This part ties together everything that rides up and down on a small robot's head. Datum: the needle's axis, at the middle of its holder; x right, y rearward, z up.

- Guide block: face at y 22, four M3 threads 3 deep at x ±7.5, z 24.5 and 34.5.
- Needle holder: 15.96 wide, 28 high, back at y 11, M3 threads at x 5.3, z -6 and 2. It must hang plumb.
- Lead screw, 3.5 mm, at x -4, y 14.5. Its nut sits on top with two M2 screws 12 apart.
- Air valve: rear face at y 9, M2 at x 12.5, z -8 and x 18.5, z 10.5.
- Hand grip on the right, M4, at z -12.5.
- On the left, at x -16.2: a spring post, M3, at y 18, z 10, and a sensor flag, M2, at y 12.5 and 18.5, z -11.5.

The screw pushes with up to 26 N; a jam pushes the holder sideways with 49 N. 20 a year.

The guide block sits high and the holder low, so the part is a thick body with a thin plate rising behind it. The body, z -16.5 to 14, gives depth for threads on its top, front and sides. An 8 mm thick ear on the right carries valve and grip.

The holder lies in a channel 16 mm wide and 2 deep. Its flanks, with 0.04 mm of play, set the needle plumb, so the two screws only clamp.

The plate is 24 wide at its top, a little more below, and 3.5 thick. Countersunk M3 x 6 screws then enter the block by 2.5 of its 3 mm. If the needle end jams, 26 N x 14.5 mm = 377 N mm bends the plate. Beside the countersinks at least 10.6 mm of width remain in all, which gives at most 17.5 MPa. A sideways jam twists the plate with 49 x 20 = 980 N mm, about 10 MPa below the countersinks.

The part is milled in 6061 from front and back; the top and side holes are drilled in a jig.

The model, in FreeCAD:

```python
"""Z carriage."""

import FreeCAD as App
import Part
from FreeCAD import Vector

RIGHT = Vector(1, 0, 0)
LEFT = Vector(-1, 0, 0)
BACK = Vector(0, 1, 0)
FRONT = Vector(0, -1, 0)
UP = Vector(0, 0, 1)
PITCH = {2: 0.4, 2.5: 0.45, 3: 0.5, 4: 0.7, 5: 0.8}
CLEARANCE = {2: 2.4, 2.5: 2.9, 3: 3.4, 4: 4.5, 5: 5.5}
COUNTERBORE = {2: 4.2, 3: 6, 4: 8, 5: 9}
CAP = "ISO4762"
BUTTON = "ISO7380"
FLAT = "ISO10642"
HEAD_D = {CAP: {2: 3.8, 2.5: 4.5, 3: 5.5, 4: 7, 5: 8.5}, BUTTON: {2.5: 4.7, 3: 5.7, 4: 7.6, 5: 9.5}, FLAT: {3: 6.72, 4: 8.96}}


class Holes:
    """Like holes: their mouths, the way that their face looks, and their sizes."""

    def __init__(self, at, way, d, depth, kind="drill", blind=False, mouth=0, sunk=0):
        self.at = at
        self.way = way
        self.d = d
        self.depth = depth
        self.kind = kind  # drill, tap or ream
        self.blind = blind
        self.mouth = mouth  # diameter of a counterbore or countersink
        self.sunk = sunk  # depth of a counterbore

    @property
    def core(self):
        return round(self.d - PITCH[self.d], 2) if self.kind == "tap" else self.d

    @property
    def drilled(self):
        return self.depth + 3 * PITCH[self.d] if self.kind == "tap" and self.blind else self.depth


def clear(m, at, way, depth, sunk=0):
    return Holes(at, way, CLEARANCE[m], depth, mouth=COUNTERBORE[m] if sunk else 0, sunk=sunk)


def tapped(m, at, way, depth, blind=True):
    return Holes(at, way, m, depth, "tap", blind)


def square(a, b=None):
    """The corners of a centred rectangle."""
    return [(u * a / 2, v * (b or a) / 2) for u, v in ((-1, -1), (1, -1), (1, 1), (-1, 1))]


def row(count, pitch, middle=0):
    return [middle + pitch * (k - (count - 1) / 2) for k in range(count)]


GRID = 20  # slotted profile, series 5: 6 slot, 4.2 core
PORTAL_Y = 180
BEAM_FRONT = PORTAL_Y - GRID / 2


class Guide:
    """A miniature profile guide, to the sizes of the MGN-C series."""

    def __init__(self, height, block_l, across, along):
        self.height = height
        self.block_l = block_l
        self.across = across
        self.along = along


GUIDE_9 = Guide(height=10, block_l=19, across=15, along=10)
SWITCH_H = 5.5
SWITCH_GAP = 0.7
NEEDLE_Y = 122
COLUMN_W = 20
COLUMN_T = 6
COLUMN_Y = BEAM_FRONT - GUIDE_9.height - COLUMN_T
Z_BLOCK_Z = 29.5
Z_SCREW_X = -4
Z_SCREW_Y = 14.5
Z_SCREW_D = 3.5
Z_NUT_SPAN = 12
Z_NUT_SCREW = 2
HOLDER_W = 16
HOLDER_D = 18
HOLDER_H = 28
HOLDER_REAR = HOLDER_D / 2 + 2  # its back lies in a channel of the carriage, which sets the needle plumb
CARRIAGE_FRONT, CARRIAGE_REAR = HOLDER_D / 2, COLUMN_Y - GUIDE_9.height - NEEDLE_Y
CARRIAGE_LEFT = -COLUMN_W / 2 - SWITCH_H - SWITCH_GAP
CARRIAGE_LOW, CARRIAGE_TOP, CARRIAGE_EAR, CARRIAGE_EAR_T = -16.5, HOLDER_H / 2, 20.5, 8
PLATE_W, PLATE_T, PLATE_TOP = 24, 3.5, Z_BLOCK_Z + GUIDE_9.block_l / 2
CARRIAGE_PLATE = [(CARRIAGE_LEFT, CARRIAGE_TOP), (PLATE_W / 2, CARRIAGE_TOP), (PLATE_W / 2, PLATE_TOP), (-PLATE_W / 2, PLATE_TOP)]
HOLDER_SCREWS = [(5.3, -6), (5.3, 2)]
VALVE_X = 15
VALVE_SCREWS = [(-2.5, -8), (3.5, 10.5)]
GRIP_Z = -12.5
GRIP_SCREW = 4
LOW_POST = (18, 10)
Z_FLAG_Y = 10
Z_FLAG_Z = -11.5
Z_FLAG_SCREWS = (2.5, 8.5)
CARRIAGE_BLOCK_HOLES = Holes([(x, CARRIAGE_REAR - PLATE_T, z + Z_BLOCK_Z) for x, z in square(GUIDE_9.across, GUIDE_9.along)], FRONT, CLEARANCE[3], PLATE_T, mouth=HEAD_D[FLAT][3])
CARRIAGE_HOLDER_HOLES = clear(3, [(x, CARRIAGE_REAR, z) for x, z in HOLDER_SCREWS], BACK, CARRIAGE_REAR - HOLDER_REAR, sunk=5.5)
CARRIAGE_VALVE_THREADS = tapped(2, [(VALVE_X + x, CARRIAGE_FRONT, z) for x, z in VALVE_SCREWS], FRONT, 5)
CARRIAGE_SCREW_WAY = Holes([(Z_SCREW_X, Z_SCREW_Y, CARRIAGE_TOP)], UP, Z_SCREW_D + 1, CARRIAGE_TOP - CARRIAGE_LOW)
CARRIAGE_NUT_THREADS = tapped(Z_NUT_SCREW, [(x, Z_SCREW_Y, CARRIAGE_TOP) for x in row(2, Z_NUT_SPAN, Z_SCREW_X)], UP, 6)
CARRIAGE_GRIP_THREAD = tapped(GRIP_SCREW, [(CARRIAGE_EAR, CARRIAGE_FRONT + CARRIAGE_EAR_T / 2, GRIP_Z)], RIGHT, 8.5)
CARRIAGE_POST_THREAD = tapped(3, [(CARRIAGE_LEFT, *LOW_POST)], LEFT, 5.5)
CARRIAGE_FLAG_THREADS = tapped(2, [(CARRIAGE_LEFT, Z_FLAG_Y + y, Z_FLAG_Z) for y in Z_FLAG_SCREWS], LEFT, 4)


def drill(shape, *patterns):
    """Cuts patterns of holes in a shape."""
    for holes in patterns:
        down = holes.way * -1
        for at in holes.at:
            mouth = Vector(*at)
            shape = shape.cut(Part.makeCylinder(holes.d / 2, holes.depth, mouth, down))
            if holes.drilled > holes.depth:
                shape = shape.cut(Part.makeCylinder(holes.core / 2, holes.drilled, mouth, down))
            if holes.sunk:
                shape = shape.cut(Part.makeCylinder(holes.mouth / 2, holes.sunk, mouth, down))
            elif holes.mouth:
                shape = shape.cut(Part.makeCone(holes.mouth / 2, holes.d / 2, (holes.mouth - holes.d) / 2, mouth, down))
    return shape


def outline(points):
    """A closed face through points."""
    return Part.Face(Part.makePolygon(points + points[:1]))


half = PLATE_W / 2
plan = [(CARRIAGE_LEFT, CARRIAGE_FRONT), (CARRIAGE_EAR, CARRIAGE_FRONT), (CARRIAGE_EAR, CARRIAGE_FRONT + CARRIAGE_EAR_T)]
plan += [(half, CARRIAGE_FRONT + CARRIAGE_EAR_T), (half, CARRIAGE_REAR), (CARRIAGE_LEFT, CARRIAGE_REAR)]
carriage = outline([Vector(x, y, CARRIAGE_LOW) for x, y in plan]).extrude(UP * (CARRIAGE_TOP - CARRIAGE_LOW))

plate = outline([Vector(x, CARRIAGE_REAR, z) for x, z in CARRIAGE_PLATE]).extrude(FRONT * PLATE_T)
top_corners = [e for e in plate.Edges if abs(e.CenterOfMass.z - PLATE_TOP) < 1e-4 and abs(e.Length - PLATE_T) < 1e-4]
plate = plate.makeFillet(1, top_corners)
carriage = carriage.fuse(plate).removeSplitter()

channel = Part.makeBox(HOLDER_W, HOLDER_REAR - CARRIAGE_FRONT, CARRIAGE_TOP - CARRIAGE_LOW, Vector(-HOLDER_W / 2, CARRIAGE_FRONT, CARRIAGE_LOW))
carriage = carriage.cut(channel)
carriage = drill(carriage, CARRIAGE_BLOCK_HOLES, CARRIAGE_HOLDER_HOLES, CARRIAGE_VALVE_THREADS, CARRIAGE_SCREW_WAY)
carriage = drill(carriage, CARRIAGE_NUT_THREADS, CARRIAGE_GRIP_THREAD, CARRIAGE_POST_THREAD, CARRIAGE_FLAG_THREADS)

result = carriage
Part.show(result)
```
